Two air cylinders lift this crosspiece 82 mm to raise and clamp a vacuum valve's gate. Heights are from the bottom plate, valve open; y is positive rearward from the rods' plane.

- Rods, x = ±54: 14 mm spigots, 13.05 long below shoulders at height 27.55. Each holds two 1.5 mm thrust washers, 30 mm wide above the crosspiece's web and 26 mm below, then a 23 mm washer and screw. Rods must float 1 mm sideways.
- Roller pins: 25 mm, pointing out from x = ±179 at height 34. Clamped, each brings a 312 N m couple in the horizontal plane. Their rollers are greased from the front.
- Lift springs: 30 mm, x = ±119, foot at 19.
- Lock catch: against y = 3, height 16, with a 41 x 9.85 x 3 key and two M4 screws at x = ±26.
- Magnet: 6 x 3, at (42, -11.5), for reed switches.

Keep clear of the manifold (x = ±32, forward of y = -6), the sensor board beside it (forward of -18) and panels at ±41. 60 a year.

The magnet must reach its reed switches undisturbed, so the crosspiece is stainless 304, which is practically non-magnetic. It is milled from flat bar.

A 24 mm plate links two end bosses, 50 high and 44 wide, which give each roller pin a 30 mm deep press seat. The front is notched 75 mm wide to pass the manifold with 5.5 mm each side, and its waist at y = -16 clears the sensor board by 2 mm. The notch leaves 36 mm of depth, or 32.5 behind the catch's keyway. There the pins' couple gives 312,000 / (24 x 32.5² / 6) = 74 MPa.

Each rod passes a 10 mm web. With two thrust washers that fills 13 of the spigot's 13.05 mm, so the crosspiece slides sideways but hardly rocks. The holes are 16 mm, for 1 mm of float, and 28 mm pockets below take washers and screw heads.

The keyway carries the catch's load, which would otherwise rest on two M4 screws. The springs stand in seats 7 mm deep.

The part in build123d (millimetres):

```python
"""Crosspiece. Stainless, and so non-magnetic round the magnet. A boss at each end takes a roller pin.
The part's z counts from its underside, 2 mm over the bottom plate. Names in _Z count from the valve body's underside, 251 mm over that plate."""

import math
from build123d import *

UP = (0, 0, 1)
DOWN = (0, 0, -1)
BACK = (0, 1, 0)
SIDES = (-1, 1)
PITCH = {3: 0.5, 4: 0.7, 5: 0.8, 6: 1, 8: 1.25, 10: 1.5, 12: 1.75}
CORE = {3: 2.5, 4: 3.3, 5: 4.2, 6: 5, 8: 6.8, 10: 8.5}
TAP_DEPTH = {3: 8, 4: 10, 5: 10, 8: 16}
POINT = 0.3  # a drill's point, in diameters
PLAY, TIGHT, BREAK = 0.05, 0.03, 0.5  # sliding fit, press fit, broken edge
UNDERSIZE = 0.02  # of a roller pin, against its rollers' bore
SLOT_Z = 115
LIFT = 58
CAM_RISE = 24
GATE_ARM, CAM_ARM = 167, 83  # from the pivot up to the gate, and down to the cam rollers when it is clamped
GATE_Z = SLOT_Z - LIFT
PIVOT_Z = GATE_Z - GATE_ARM
AXLE_Z = PIVOT_Z - CAM_ARM - CAM_RISE
BOTTOM_Z, BOTTOM_T = -259, 8
FLOOR_Z = BOTTOM_Z + BOTTOM_T
ROLLER_BORE = 25
ROLLER_W = 25
PIN_D = ROLLER_BORE - UNDERSIZE
PIN_IN = 30
PIN_SEAT_D = PIN_D - TIGHT
SHIM_T = 1
NIPPLE_TAP = 8
LEVER_X = 203
CHEEK_BOTTOM = -45
ROLLER_X = LEVER_X + SHIM_T
CROSS_Z, CROSS_T, CROSS_X, CROSS_BACK, CROSS_R = FLOOR_Z + 2, 24, ROLLER_X - ROLLER_W, 39, 6.5
WAIST_X, WAIST_FRONT, NOTCH_X, WING_X = 90, -16, 37.5, 102
BOSS_X, BOSS_W, BOSS_H, BOSS_ROOT, BOSS_NIPPLE_X = 137.5, 44, 50, 2, 144
SPRING_X = 119
SPRING_L = 80
SPRING_SEAT_D, SPRING_SEAT_H = 31, 3
SPRING_Z = PIVOT_Z + CHEEK_BOTTOM + SPRING_SEAT_H - SPRING_L
BORE_X = 54
SPIGOT_D = 14
ROD_FLOAT = 1
ROD_WEB = 10
ROD_POCKET_D = 28
MANIFOLD_Y = -40
MANIFOLD_W = 34
CATCH_H = 28
CATCH_T = 8
CATCH_SCREW_X = 26
KEYWAY = (42, 10, 3.5)
CATCH_Y = MANIFOLD_Y + MANIFOLD_W + 1
CATCH_SEAT_Y = CATCH_Y + CATCH_T
MAGNET_D, MAGNET_H, MAGNET_AT = 6, 3, (42, -11.5)
MAGNET_SEAT_H = MAGNET_H + 0.3  # it lies clear under the rim of a thrust washer


def turned(outline):
    """A solid of revolution about z from (radius, z) corners."""
    with BuildPart() as part:
        with BuildSketch(Plane.XZ):
            with BuildLine():
                Polyline(*outline, close=True)
            make_face()
        revolve(axis=Axis.Z)
    return part.part


def symmetric(half, rounded=(), radius=0):
    """An outline from the corners of its right half; those named are rounded."""
    with BuildSketch() as outline:
        Polygon(*half, *[(-x, y) for x, y in reversed(half)], align=None)
        if rounded:
            fillet([v for v in outline.vertices() if (round(abs(v.X), 1), round(v.Y, 1)) in rounded], radius)
    return outline.sketch


def sink(places, way, outline):
    """Cuts a round hole of (radius, depth) steps at each place."""
    tool = turned([(0, 0), *outline] + ([(0, outline[-1][1])] if outline[-1][0] else []))
    with Locations(*[Plane(origin=place, z_dir=way) for place in places]):
        add(tool, mode=Mode.SUBTRACT)


def hole_mouth(d, lead, angle=45):
    return [(d / 2 + lead, 0), (d / 2, lead / math.tan(math.radians(angle)))] if lead else [(d / 2, 0)]


def bored(places, way, d, depth, lead=0, angle=45):
    sink(places, way, [*hole_mouth(d, lead, angle), (d / 2, depth)])


def drilled(places, way, d, depth):
    sink(places, way, [(d / 2, 0), (d / 2, depth), (0, depth + POINT * d)])


def tapped(places, way, m, depth=None, lead=0):
    depth = depth or TAP_DEPTH[m]
    core, floor = CORE[m] / 2, depth + 2 * PITCH[m]
    sink(places, way, [*hole_mouth(m, lead), (m / 2, depth), (core, depth), (core, floor), (0, floor + POINT * CORE[m])])


def nipple_ports(places):
    """Cuts an M6 thread for a grease nipple into a front face, and its way to the middle."""
    bored(places, BACK, 6, NIPPLE_TAP)
    drilled(places, BACK, CORE[6], CORE[6] / 2 - places[0][1])


def crosspiece_outline():
    half = [(NOTCH_X, CATCH_SEAT_Y), (NOTCH_X, WAIST_FRONT), (WAIST_X, WAIST_FRONT), (WING_X, -BOSS_W / 2), (CROSS_X, -BOSS_W / 2),
            (CROSS_X, BOSS_W / 2), (BOSS_X, BOSS_W / 2), (WING_X, CROSS_BACK)]
    return symmetric(half, [half[i] for i in (0, 2, 6)], CROSS_R)


axle, seat = AXLE_Z - CROSS_Z, CROSS_Z + CROSS_T - SPRING_Z
with BuildPart() as part:
    extrude(crosspiece_outline(), amount=BOSS_H)
    with BuildSketch(Plane.XZ):
        with Locations((0, CROSS_T)):
            RectangleRounded(2 * BOSS_X, BOSS_H, BOSS_ROOT, align=(Align.CENTER, Align.MIN))
    extrude(amount=CROSS_BACK, both=True, mode=Mode.SUBTRACT)
    rods = [(s * BORE_X, 0, 0) for s in SIDES]
    bored(rods, UP, ROD_POCKET_D, CROSS_T - ROD_WEB)
    bored(rods, UP, SPIGOT_D + 2 * ROD_FLOAT, CROSS_T)
    bored([(s * SPRING_X, 0, CROSS_T) for s in SIDES], DOWN, SPRING_SEAT_D, seat)
    bored([(*MAGNET_AT, CROSS_T)], DOWN, MAGNET_D + 2 * PLAY, MAGNET_SEAT_H)
    with BuildSketch(Plane.XZ.offset(-CATCH_SEAT_Y)):
        with Locations((0, CATCH_H / 2)):
            SlotOverall(*KEYWAY[:2])
    extrude(amount=-KEYWAY[2], mode=Mode.SUBTRACT)
    chamfer(part.edges(Select.LAST).group_by(Axis.Y)[0], BREAK)
    tapped([(s * CATCH_SCREW_X, CATCH_SEAT_Y, CATCH_H / 2) for s in SIDES], BACK, 4)
    for s in SIDES:
        bored([(s * CROSS_X, 0, axle)], (-s, 0, 0), PIN_SEAT_D, PIN_IN, BREAK)
        drilled([(s * CROSS_X, 0, axle)], (-s, 0, 0), CORE[5], CROSS_X - BOSS_NIPPLE_X)
    nipple_ports([(s * BOSS_NIPPLE_X, -BOSS_W / 2, axle) for s in SIDES])

result = part.part
```
